Design the upright plate that carries the forks of a 1,000 kg driverless stacker. Heights are from the floor with forks lowered, x from the centre line.

The steel forks sit at x = ±393, 125 mm wide, tops at 90. Each fork's two flanks, 20 mm thick, rise behind the plate to height 280 and are welded to its back. Each fork brings 4.9 kN, 600 mm in front; half of 500,000 lifts are at full load. Legs 75 wide and 65 high pass beneath them. Two 15 mm roller brackets behind, at x = ±136.5, take the load from height 95 to 449. The chassis begins 50 mm behind the front face.

These sit on the back:
- camera at 347, looking through 75 × 60 mm; M5 screws at x = ±52
- junction box at 215; M5 at ±44
- cable clamps at x = ±59.7, height 390; M5 14 mm each side
- a photocell at each fork's middle, height 103, nose 26 × 20; M4 21 mm each side

100 a year.

Each fork twists the plate with 4,905 × 600 = 2.94 kN m over the 186 mm between fork and bracket. In steel 25 mm thick and 410 high that is 0.0032 rad, so the tip of an 880 mm fork sinks 2.8 mm. At 15 mm thickness it would sink 13. I laser cut it from 25 mm S355, 1,000 wide, with the upper corners cut off.

The forks are welded into notches open at the bottom, where the legs also pass. The weld over each fork is pulled at every lift, so a 15 mm bevel at 45° is milled there. Filled, it makes the weld 15 mm deep and sets its root well back from the face.

A small window above each notch lets the photocell's nose in. The camera's window and a notch in the lower middle also take the clamps for milling. Screw holes are blind, so the load's face stays smooth.

The part in build123d (millimetres):

```python
"""Carriage plate."""

import math
from build123d import *

TRACK_X = 393
SHIM_T = 2
CHAIN_X = 95
SHEAVE_BEARING_W = 30
HANGER_T = 8
HANGER_PLAY = 0.3
HANGER_X = SHEAVE_BEARING_W / 2 + SHIM_T + HANGER_PLAY + HANGER_T / 2
PULLEY_W = 16
PULLEY_X = CHAIN_X - HANGER_X - HANGER_T / 2 - SHIM_T - PULLEY_W / 2
PLATE_HALF, PLATE_Z, PLATE_T, PLATE_CHAMFER, PLATE_R = 500, (45, 455), 25, (120, 140), 14
WINDOW, WINDOW_Z, NOTCH_W, NOTCH_TOP = (75, 60), 347, 90, 114
FORK_W = 125
FORK_TOP = 90
HEEL_BEVEL = 15  # in the carriage plate over each fork, filled by the heel's weld
HEEL_BEVEL_Z, HEEL_BEVEL_RUN, HEEL_BEVEL_R = FORK_TOP - 1, FORK_W - 2, HEEL_BEVEL + 1  # it runs out round the corners of the notch
LOAD_SWITCH_Z, LOAD_SWITCH_WINDOW, LOAD_SWITCH_HOLES = FORK_TOP + 13, (30, 25), 42  # it looks through the plate from 3 behind its face
JUNCTION_Z = 215
JUNCTION_HOLES = 88
LEAD_CLAMP_Z, LEAD_CLAMP_HOLES = 390, 28
PITCH = {3: 0.5, 4: 0.7, 5: 0.8, 6: 1, 8: 1.25, 10: 1.5, 12: 1.75, 16: 2}
UP = (0, 0, 1)
REAR = (0, 1, 0)
RIGHT = (1, 0, 0)
SIDES = (1, -1)


def tan(degrees):
    return math.tan(math.radians(degrees))


def facing(at, normal, across=None):
    """A place whose z axis is the normal; on an upright face its y axis points up."""
    if across is None:
        across = RIGHT if abs(normal[2]) == 1 else Vector(UP).cross(Vector(normal))
    return Plane(at, across, normal).location


def mirrored(points):
    """The outline whose right half is given."""
    return [*points, *[(-x, y) for x, y in reversed(points)]]


def tapped(size, depth, places):
    """Blind threads, drilled three pitches deeper."""
    core, deep = round(size - PITCH[size] + 0.01, 1) / 2, depth + 3 * PITCH[size]
    with Locations(*places):
        add(turned([(0, 0), (size / 2, 0), (size / 2, -depth), (core, -depth), (core, -deep), (0, -deep - core / tan(59))]), mode=Mode.SUBTRACT)


def turned(profile):
    """The solid of a profile of (radius, z) about z."""
    with BuildPart() as solid:
        with BuildSketch(Plane.XZ):
            Polygon(*counterclockwise(profile), align=None)
        revolve(axis=Axis.Z)
    return solid.part


def counterclockwise(points):
    area = sum(a[0] * b[1] - b[0] * a[1] for a, b in zip(points, [*points[1:], points[0]]))
    return points if area > 0 else points[::-1]


def outline(points):
    """A flat shape through points (x, y), or (x, y, radius) for a round corner."""
    with BuildSketch() as shape:
        Polygon(*counterclockwise([p[:2] for p in points]), align=None)
        for x, y, radius in (p for p in points if len(p) == 3):
            fillet(shape.vertices().sort_by_distance((x, y, 0))[0], radius)
    return shape.sketch


CAMERA_SCREWS = [facing((s * 52, PLATE_T, WINDOW_Z), REAR) for s in SIDES]
JUNCTION_SCREWS = [facing((s * JUNCTION_HOLES / 2, PLATE_T, JUNCTION_Z), REAR) for s in SIDES]
LEAD_CLAMPS = [facing((s * PULLEY_X, PLATE_T, LEAD_CLAMP_Z), REAR) for s in SIDES]
LEAD_CLAMP_SCREWS = [at * Pos(s * LEAD_CLAMP_HOLES / 2, 0) for at in LEAD_CLAMPS for s in SIDES]
LOAD_SWITCHES = [facing((s * TRACK_X, PLATE_T, LOAD_SWITCH_Z), REAR) for s in SIDES]
LOAD_SWITCH_SCREWS = [at * Pos(s * LOAD_SWITCH_HOLES / 2, 0) for at in LOAD_SWITCHES for s in SIDES]


def carriage_corners():
    return [(PLATE_HALF, PLATE_Z[0]), (PLATE_HALF, PLATE_Z[1] - PLATE_CHAMFER[1]), (PLATE_HALF - PLATE_CHAMFER[0], PLATE_Z[1])]


def carriage_face():
    with BuildSketch() as face:
        add(outline([(x, z, PLATE_R) if z > PLATE_Z[0] else (x, z) for x, z in mirrored(carriage_corners())]))
        with Locations((0, WINDOW_Z)):
            RectangleRounded(*WINDOW, 6, mode=Mode.SUBTRACT)
        RectangleRounded(NOTCH_W, 2 * NOTCH_TOP, 8, mode=Mode.SUBTRACT)
        with Locations(*[(s * TRACK_X, 0) for s in SIDES]):
            Rectangle(FORK_W, 2 * FORK_TOP, mode=Mode.SUBTRACT)
            RectangleRounded(LOAD_SWITCH_WINDOW[0], 2 * (FORK_TOP + LOAD_SWITCH_WINDOW[1]), 3, mode=Mode.SUBTRACT)
    return face.sketch


with BuildPart() as plate:
    with BuildSketch(Plane.XZ):
        add(carriage_face())
    extrude(amount=-PLATE_T)
    with BuildSketch(Plane.XZ):
        with Locations(*[(s * TRACK_X, HEEL_BEVEL_Z) for s in SIDES]):
            SlotCenterToCenter(HEEL_BEVEL_RUN, 2 * HEEL_BEVEL_R)
    extrude(amount=-HEEL_BEVEL, taper=45, mode=Mode.SUBTRACT)
    tapped(5, 11, CAMERA_SCREWS + JUNCTION_SCREWS + LEAD_CLAMP_SCREWS)
    tapped(4, 10, LOAD_SWITCH_SCREWS)

result = plate.part
```
